A small metal electronics housing on a motor splits into a base and a hood, and the joint must keep out oil mist at about 105 °C. Design the seal for it; 20,000 a year.

The base has a groove 1.4 mm wide and 1.2 mm deep. Its outer edge runs 1.2 mm inside this outline, measured from the swivel axis: a box from x = -50.2 to 8, 30 mm wide, then a nose 16.6 mm wide to x = 13.4. The nose's end is slightly crowned and falls back to x = 12.6 at its corners. The two inner corners where the nose begins have a 3 mm radius. Both walls of the groove and the hood's inner edge keep that same 3 mm there, and have 0.8 mm at the box's four corners, so the groove is wider in these corners than on the straights. The hood's rim covers the first 2.4 mm inside the outline and is flat there. Only three M2 screws pull the joint together, and base and hood must touch metal to metal.

The path turns inwards beside the nose, where a stretched O-ring would pull out of its groove. I mould a frame to the groove's shape instead. FKM resists the oil and the 105 °C.

The section is 0.9 mm wide and 1.55 mm high. Closing the joint presses it down to 1.2 mm, a squeeze of 23%, which seals without asking much of three M2 screws. The rubber fills 0.9 x 1.55 / (1.4 x 1.2) = 83% of the groove, so it has somewhere to go and the metal faces can meet.

It lies in the middle of the groove with 0.25 mm free on each side. In the box's corners and beside the nose, frame and groove widen alike, to 1.3 and 2.0 mm across the diagonal, so the groove is no fuller there. Its inner edge is then 2.35 mm from the outline, still under the hood's 2.4 mm rim. The plain rectangular section comes out of a two-plate mould.

The part in build123d (millimetres):

```python
"""Module seal."""

import math
from build123d import *

HOOD_HALF = 15
HOOD_FRONT = -50.2
HOOD_BACK = 8
NOSE_HALF = 8.3
NOSE_END = 18.8
FLUTE_R = 3
SEAL_END = 13.4
SEAL = (1.45, 2.35, 1.55)
CUT = Mode.SUBTRACT


def blends(corners):
    """For each corner (x, y) or (x, y, radius) of a closed outline: where its arc starts, its middle, its end and its centre."""
    for before, corner, after in zip(corners[-1:] + corners[:-1], corners, corners[1:] + corners[:1]):
        at, radius = Vector(*corner[:2]), corner[2] if len(corner) > 2 else 0
        if not radius:
            yield at, at, at, None
            continue
        back, on = (Vector(*before[:2]) - at).normalized(), (Vector(*after[:2]) - at).normalized()
        half, inward = math.radians(back.get_angle(on)) / 2, (back + on).normalized()
        centre = at + inward * (radius / math.sin(half))
        yield at + back * (radius / math.tan(half)), centre - inward * radius, at + on * (radius / math.tan(half)), centre


def shape(corners):
    """A sketch through corners (x, y) or (x, y, radius)."""
    clockwise = sum(a[0] * b[1] - a[1] * b[0] for a, b in zip(corners, corners[1:] + corners[:1])) < 0
    arcs = list(blends(corners[::-1] if clockwise else corners))
    with BuildSketch() as sketch:
        with BuildLine():
            for (start, middle, end, centre), following in zip(arcs, arcs[1:] + arcs[:1]):
                if centre is not None:
                    ThreePointArc(start, middle, end)
                if (following[0] - end).length > 0.0001:
                    Line(end, following[0])
        make_face()
    return sketch.sketch


def module_plan(inset=0, front=HOOD_FRONT, nose=NOSE_END):
    """The module from above: a long box with a narrower nose beyond the swivel."""
    half, narrow, back, tip = HOOD_HALF - inset, NOSE_HALF - inset, HOOD_BACK - inset, nose - inset
    corner = max(1.6 - inset, 0.8)
    side = [(front + inset, half, corner), (back, half, corner), (back, narrow, FLUTE_R), (tip - 0.8, narrow, max(2.6 - inset, 1))]
    return shape([(x, -y, radius) for x, y, radius in side] + [(tip + 0.3, 0, 20)] + side[::-1])


def module_band(inner, outer):
    """A band along the inside of the hood's rim, round the sealed room."""
    with BuildSketch() as band:
        add(module_plan(inner, nose=SEAL_END))
        add(module_plan(outer, nose=SEAL_END), mode=CUT)
    return band.sketch


inner, outer, high = SEAL
with BuildPart() as seal:
    extrude(module_band(inner, outer), high)

result = seal.part
```
